Design the former for the coil that releases a servo motor's holding brake.

- It sits in a ring-shaped pocket in the steel magnet body: radii 18.5 and 30 mm, 19.5 mm deep, open at the front.
- A steel plate closes on the front face at every release and must not touch the former.
- The coil has 1280 turns of 0.315 mm enamelled wire. It runs at 24 V and 13 W, and can reach 140 °C.
- Two 1.1 mm leads leave to the rear through a 3.4 mm hole in the pocket's floor, 28.1 mm from the axis.
- The wire must not touch the steel anywhere.
- The former is wound outside the pocket, then put in from the front and glued to the magnet body.
- 12,000 a year.

Copper room decides the shape, so the walls are only about 1 mm thick, moulded in PA6-GF30 for stiffness when hot. Two slides form the channel, and its flanges lean 2° so that the slides come free.

The length is 18.5 mm, which keeps the front 1 mm below the pole face once the former is glued down on the pocket's floor. There is 0.15 mm to the pocket's outer wall, and at least as much to the inner one.

The channel is about 16.1 mm wide and 9.5 mm deep, or 154 mm². The copper is 1280 × 0.078 = 100 mm², a fill of 65 %. That needs wire laid in neat layers.

A notch, 3.4 mm wide, in the rear flange lines up with the hole in the pocket's floor and lets the leads out. Opposite it both flanges have a flat, 0.5 mm deep and level with the full winding. The mould's gate lies there, so its stub stays clear of the pocket's wall.

The model, in CadQuery:

```python
"""Brake bobbin. Z runs to the rear along the axis; 0 is the former's front face, 1 mm below the pole face."""

from math import radians, tan
import cadquery as cq

POCKET_IN = 18.5
POCKET_OUT = 30
LEAD_HOLE_D, LEAD_HOLE_AT = 3.4, (0, 28.1)
BOBBIN_LENGTH, BOBBIN_T, BOBBIN_PLAY, BOBBIN_RIM = 18.5, 1, 0.15, 0.5


def lean(depth, angle):
    """How far a drafted wall moves over that depth."""
    return depth * tan(radians(angle))


BOBBIN_DRAFT = lean(BOBBIN_LENGTH, 0.55)
BOBBIN_IN, BOBBIN_OUT = POCKET_IN + BOBBIN_PLAY + BOBBIN_DRAFT, POCKET_OUT - BOBBIN_PLAY
BOBBIN_LEAN = lean(BOBBIN_OUT - BOBBIN_IN - BOBBIN_T, 2)
WINDING_R = BOBBIN_OUT - BOBBIN_RIM


def bobbin_channel(outer):
    """The room for the winding, out to that radius."""
    barrel_r = BOBBIN_IN + BOBBIN_T
    rise = BOBBIN_T + BOBBIN_LEAN - lean(outer - barrel_r, 2)
    return (
        cq.Workplane("XZ")
        .polyline([(barrel_r, BOBBIN_T + BOBBIN_LEAN), (outer, rise), (outer, BOBBIN_LENGTH - rise), (barrel_r, BOBBIN_LENGTH - BOBBIN_T - BOBBIN_LEAN)])
        .close()
        .revolve(360, (0, 0, 0), (0, 1, 0))
    )


bobbin = (
    cq.Workplane("XZ")
    .polyline([(BOBBIN_IN, 0), (BOBBIN_OUT, 0), (BOBBIN_OUT, BOBBIN_LENGTH), (BOBBIN_IN - BOBBIN_DRAFT, BOBBIN_LENGTH)])
    .close()
    .revolve(360, (0, 0, 0), (0, 1, 0))
    .cut(bobbin_channel(BOBBIN_OUT + 1))
)

# the lead's slot, open at the rim of the rear flange
lead_slot = (
    cq.Workplane("XY", origin=(0, BOBBIN_OUT, BOBBIN_LENGTH / 2))
    .slot2D(2 * (BOBBIN_OUT - LEAD_HOLE_AT[1]) + LEAD_HOLE_D, LEAD_HOLE_D, 90)
    .extrude(BOBBIN_LENGTH)
)
bobbin = bobbin.cut(lead_slot)

# a flat on the flanges, level with the winding, keeps the gate's vestige off the pocket's wall
gate_flat = (
    cq.Workplane("XZ", origin=(0, -WINDING_R, BOBBIN_LENGTH / 2))
    .rect(2 * BOBBIN_OUT, 2 * BOBBIN_LENGTH)
    .extrude(2 * BOBBIN_RIM)
)
result = bobbin.cut(gate_flat)
```
